A gripper's adapter plate is screwed to a robot's tool flange, and this part brings the two onto one axis. Datum is the face where they meet. On the robot's side the flange has a 125 H7 bore that is free to a depth of 9 mm. A 12 mm dowel, pressed into the flange 100 mm off the axis, stands 14 mm out of its face and enters a reamed hole in the plate. On the gripper's side the plate is aluminium, 19.05 mm thick, with a 125 mm bore right through. A slip ring 90 mm across comes up through the middle from below, and its flange lies flat against the plate's underside. The part stays in the plate when the gripper is taken off. Screws carry all the load; this part only guides about 190 kg of gripper into place on a hoist. One per robot.

The plate's bore goes right through, so something has to stand up out of it and enter the flange. A turned ring does that. Aluminium 6061-T6 grows with the plate, so the press fit stays as tight when the gripper warms up.

The lower part is 125.09 mm across and is pressed into the 125 mm bore. It ends flush with the plate's underside and leaves the slip ring's flange a flat seat. The upper part is turned to 124.96 mm and stands 7 mm proud, 2 short of the free depth. Pressing the ring in closes it by about 0.07 mm, so it slides into the flange with 0.11 to 0.15 mm of play. A short cone joins the two diameters, and both ends are chamfered 1 mm. The upper chamfer is there to find the flange's bore while the gripper hangs on the hoist. For that the ring has to arrive before the dowel. A dowel that stands out 14 mm meets the plate 7 mm before the ring reaches the flange, and the free depth of 9 mm leaves no room for a ring that tall. The flange's designer is therefore asked for a 12 x 22 dowel in place of the 12 x 30, set flush with the back of the flange, which is 18 mm thick there. It stands out 4 mm, so the ring is 3 mm into the bore when the dowel reaches the plate. About 2.5 mm of those 4 are the dowel's chamfer; the 1.5 mm of full diameter that is left only has to set the angle, since the screws carry the load.

The 104 mm bore leaves 7 mm all round the slip ring.

The part in build123d (millimetres):

```python
"""Centring ring."""

import math
from build123d import *

Z = Vector(0, 0, 1)
CUT = Mode.SUBTRACT
HERE = Location()


def point(place, *p):
    return (place * Pos(Vector(*p))).position


def way(place, v):
    return point(place, v) - place.position


def facing(at, z_dir, x_dir=None):
    return Plane(Vector(at), x_dir=x_dir, z_dir=z_dir).location


def rim(points):
    """A closed outline; a third number rounds that corner."""
    if isinstance(points, Wire):
        return points
    corners, edges, ends = [Vector(p[0], p[1]) for p in points], [], []
    for k, (p, c) in enumerate(zip(points, corners)):
        if len(p) < 3 or not p[2]:
            ends.append((c, None, c))
            continue
        u, v = (corners[k - 1] - c).normalized(), (corners[(k + 1) % len(points)] - c).normalized()
        half = math.acos(u.dot(v)) / 2
        ends.append((c + u * (p[2] / math.tan(half)), c + (u + v).normalized() * (p[2] / math.sin(half) - p[2]), c + v * (p[2] / math.tan(half))))
    for (a, middle, b), following in zip(ends, ends[1:] + ends[:1]):
        if middle is not None:
            edges.append(Edge.make_three_point_arc(a, middle, b))
        if (following[0] - b).length > 1e-6:
            edges.append(Edge.make_line(b, following[0]))
    return Wire(edges)


def turned(profile, place=HERE, mode=Mode.ADD):
    """Revolves an (r, z) profile about the z axis of place."""
    return revolve(place * Plane.XZ.location * Face(rim(profile)), Axis(place.position, way(place, Z)), mode=mode)


def core_d(h):
    """The drill for a hole."""
    return h.d - (h.pitch or h.ream * (0.3 if h.d <= 13 else 0.5))


def drilled_depth(h):
    return h.depth + (0 if h.ream else 3 * h.pitch or 2)


def drill(holes):
    """Cuts holes; under a blind thread, fit or countersink the drill leaves its point."""
    tools = []
    for h in holes:
        r, profile = h.d / 2, [(0, -1), (h.d / 2, -1), (h.d / 2, h.depth)]
        if h.sink:
            profile[1:2] = [(h.sink / 2 + 1, -1), (r, h.sink / 2 - r)]
        if (h.tap or h.ream or h.sink) and not h.through:
            core, floor = core_d(h) / 2, drilled_depth(h)
            profile += [(core, h.depth), (core, floor), (0, floor + 0.6 * core)]
        else:
            profile += [(0, h.depth)]
        tools.append(facing(h.at, h.along) * Solid.revolve(Plane.XZ * Face(rim(profile)), 360, Axis.Z))
    add(tools, mode=CUT)


PLATE_19 = 19.05
TOOL_CENTRING = 125
RING_R = (52, TOOL_CENTRING / 2 + 0.045, TOOL_CENTRING / 2 - 0.02)  # the adapter's spigot: bore, press seat, pilot
RING_PROFILE = [(RING_R[0], -PLATE_19), (RING_R[1] - 1, -PLATE_19), (RING_R[1], 1 - PLATE_19), (RING_R[1], -3), (RING_R[2], -1), (RING_R[2], 6), (RING_R[2] - 1, 7), (RING_R[0], 7)]
profile = RING_PROFILE
holes = ()

with BuildPart() as piece:
    turned(profile)
    if holes:
        drill(holes)

result = piece.part
```
